- Inner side wall of a hollow front leg on a woodworking machine's welded steel cabinet. It also closes one end of a recessed front.
- Datum: u forward from the front panel's outer face, z up from the foot plate's top.
- Front panel: 2.28 mm sheet, u -2.28 to 0, butting on the wall's side up to z 593. It needs room for a weld behind it.
- Sloping console, butting on the same side: nose at u 115, z 585; top at u 75, z 703.
- Leg's curved front strip: an arc through u 82 at z 0, u 180 at z 351.6 and u 82 at z 703.2. The wall's front edge follows it.
- Table beam resting on top: u 40 to 100, z 703.2.
- Floor notch and roof slot for the wall start at u -10.5 and u -10. The slot takes 2.28 mm sheet; the notch is 4.56 mm wide, and the wall lies against its side toward the leg.
- Load: up to 800 N on the top edge, 400 N of it from someone leaning on the table, the rest from boring and the table's weight.
- Dusty workshop; 600 a year.

Every neighbour meets this wall on an edge or a flat side, so a flat piece does the job. I cut it by laser from 2.28 mm S235, the thickness that the roof's slot takes, and coat it with the welded cabinet.

The front edge is one arc of about 680 mm radius, rising 98 mm over the 703.2 mm height. It matches the curved strip and covers the console's nose by about 24 mm.

The back edge stands at u -10. That leaves 7.7 mm behind the front panel for a weld on the inside, and lets the lower corner drop into the floor's notch. Between the notch's side toward the leg and the front panel's end, the wall finds its place without a jig.

The beam rests on only the front 42 mm of the top edge. With all 800 N there, the stress is 800 / (42 × 2.28) = 8 MPa. The welds to strip, front panel and console keep the sheet from buckling, so it needs no flange or rib.

The model, in CadQuery:

```python
"""Cheek. x = u + 250, so the front panel's outer face lies at x = 250; z is as in the brief."""

import cadquery as cq

SHEET = 2.28
TAB_T = 4.76
TABLE_Z = 800
TOP_T = 12
FRAME_H = 80
FRAME_TOP = TABLE_Z - TOP_T
FRAME_Z = FRAME_TOP - FRAME_H
BOW_ROOT_X = 332
BOW_RISE = 98
FOOT_T = TAB_T
CABINET_H = FRAME_Z - FOOT_T
FRONT_X = 250
CHEEK_LAP = 10  # behind the front panel's outer face
back = FRONT_X - CHEEK_LAP

result = (
    cq.Workplane("XZ")
    .moveTo(BOW_ROOT_X, CABINET_H)
    .lineTo(back, CABINET_H)
    .lineTo(back, 0)
    .lineTo(BOW_ROOT_X, 0)
    .threePointArc((BOW_ROOT_X + BOW_RISE, CABINET_H / 2), (BOW_ROOT_X, CABINET_H))
    .close()
    .extrude(SHEET / 2, both=True)
)
```
